- Covers the infrared receivers in a robot vacuum's nose, lets the dock's beams through and hides what is behind.
- It sits inside the bumper and moves with it: 4 mm back, and up to 2.5 mm aside.
- Datum: floor under the robot's centre; distances forward and up.
- Bumper: opening 53 × 16 mm with round ends, centred 52.5 mm up. The wall's inside there is an upright, slightly leaning curve of 171.7 mm radius about the datum.
- Two pegs of 2 mm diameter on that wall, 32 mm to each side of the middle, point rearward.
- Behind: a fixed sensor hood, 35 mm wide, whose front is 164.3 mm ahead of the datum. It must never be touched.
- Knocks against furniture, dust, damp wiping.
- 300,000 a year.

Polycarbonate can be dyed so that it looks black and still passes infrared, and it survives knocks at the nose. A polished mould gives clear faces.

The pane follows the bumper's inner curve at an even 1.5 mm, so it lies flat against the wall and does not bend the beams as a lens would. With the bumper fully back and aside, 0.7 mm still separates it from the hood's corner; a pane much thicker would touch.

It measures 72 × 21.5 mm. That overlaps the opening by 9.5 mm at each end and 2.75 mm above and below, which gives a land for welding. The long ends also hold two 2.2 mm holes, which drop over the pegs and place the pane before it is welded.

The rounded ends match the opening, and the outline is straight along the view, so the mould needs no slide.

The part in build123d (millimetres):

```python
"""Window."""

from math import acos, atan2, cos, degrees, dist, radians, sin
from build123d import *

SIDES = (1, -1)  # left, right


def sides(*points):
    """Each point on the left, and its twin on the right."""
    return [(side * x, *rest) for x, *rest in points for side in SIDES]


def polar(radius, angle, centre=(0, 0)):
    return (centre[0] + radius * cos(radians(angle)), centre[1] + radius * sin(radians(angle)))


def heading(a, b):
    return degrees(atan2(b[1] - a[1], b[0] - a[0]))


DRAFT = 0.6
DECK_Z = 77.5
SKIRT_Z = 20.2
INSIDE_R = 172.1
SHOULDER = [(173.9, 64), (173.1, 71.5), (170.8, DECK_Z)]  # the wall curves in to the rim
WINDOW_Z = 52.5
LEDGE_Z = 71
PANE_PEGS = sides((32, WINDOW_Z))


def disc(at, diameter):
    return Pos(at[0], at[1]) * Face(Wire.make_circle(diameter / 2))


def hull(lobes, grow=0):
    """A band drawn tight round circles (centre, radius) that follow each other anticlockwise."""
    lobes = [(at, r + grow) for at, r in lobes]
    pairs = list(zip(lobes, [*lobes[1:], lobes[0]]))
    outward = [heading(a, b) - degrees(acos((ra - rb) / dist(a, b))) for (a, ra), (b, rb) in pairs]
    edges = []
    for k, ((a, ra), (b, rb)) in enumerate(pairs):
        start, sweep = outward[k - 1], (outward[k] - outward[k - 1]) % 360
        edges.append(Edge.make_three_point_arc(*(polar(ra, start + sweep * part, a) for part in (0, 0.5, 1))))
        edges.append(Edge.make_line(polar(ra, outward[k], a), polar(rb, outward[k], b)))
    return Face(Wire(edges))


def slot(at, size, grow=0):
    reach = (size[0] - size[1]) / 2
    return hull([((at[0] + side * reach, at[1]), size[1] / 2) for side in SIDES], grow)


def outline(points):
    """A closed profile; an entry of three points is an arc through them."""
    edges, ends = [], [(p[0], p[-1]) if isinstance(p, list) else (p, p) for p in points]
    for k, p in enumerate(points):
        if isinstance(p, list):
            edges.append(Edge.make_three_point_arc(*p))
        if dist(ends[k][1], ends[(k + 1) % len(points)][0]) > 1e-6:
            edges.append(Edge.make_line(ends[k][1], ends[(k + 1) % len(points)][0]))
    return Face(Wire(edges))


def prism(face, z0, z1, draft=DRAFT):
    """The face as drawn at z0, narrowing by the draft toward z1."""
    way = Vector(0, 0, abs(z1 - z0))
    solid = Solid.extrude_taper(face, way, draft) if draft else Solid.extrude(face, way)
    return Pos(0, 0, z0) * (solid if z1 > z0 else solid.mirror(Plane.XY))


def turned(profile, at=(0, 0), start=-90, arc=360):
    """A profile of (radius, z) revolved about an upright axis."""
    return Pos(at[0], at[1]) * Rot(0, 0, start) * Solid.revolve(Plane.XZ * outline(profile), arc, Axis.Z)


def along(face, y0, y1, draft=0):
    """A face in (x, z), extruded along y."""
    return Plane.XZ * prism(face, -y0, -y1, draft)


def cut(solids):
    add(solids, mode=Mode.SUBTRACT)


def keep(solid):
    add(solid, mode=Mode.INTERSECT)


WALL_INSIDE = [(170.3, LEDGE_Z + 0.2), (INSIDE_R - 0.5, SHOULDER[0][1]), (INSIDE_R, SKIRT_Z)]


def pane(inner, outer, start):
    """A layer that follows the bumper's inside."""
    (r0, z0), (r1, z1) = WALL_INSIDE[1:]
    return turned([(r0 + outer, z0), (r1 + outer, z1), (r1 + inner, z1), (r0 + inner, z0)], start=start, arc=60)


with BuildPart() as part:
    add(pane(-1.5, 0, 240))
    keep(along(slot((0, WINDOW_Z), (72, 21.5)), -180, -160))
    cut([along(disc(at, 2.2), -180, -160) for at in PANE_PEGS])

result = part.part
```
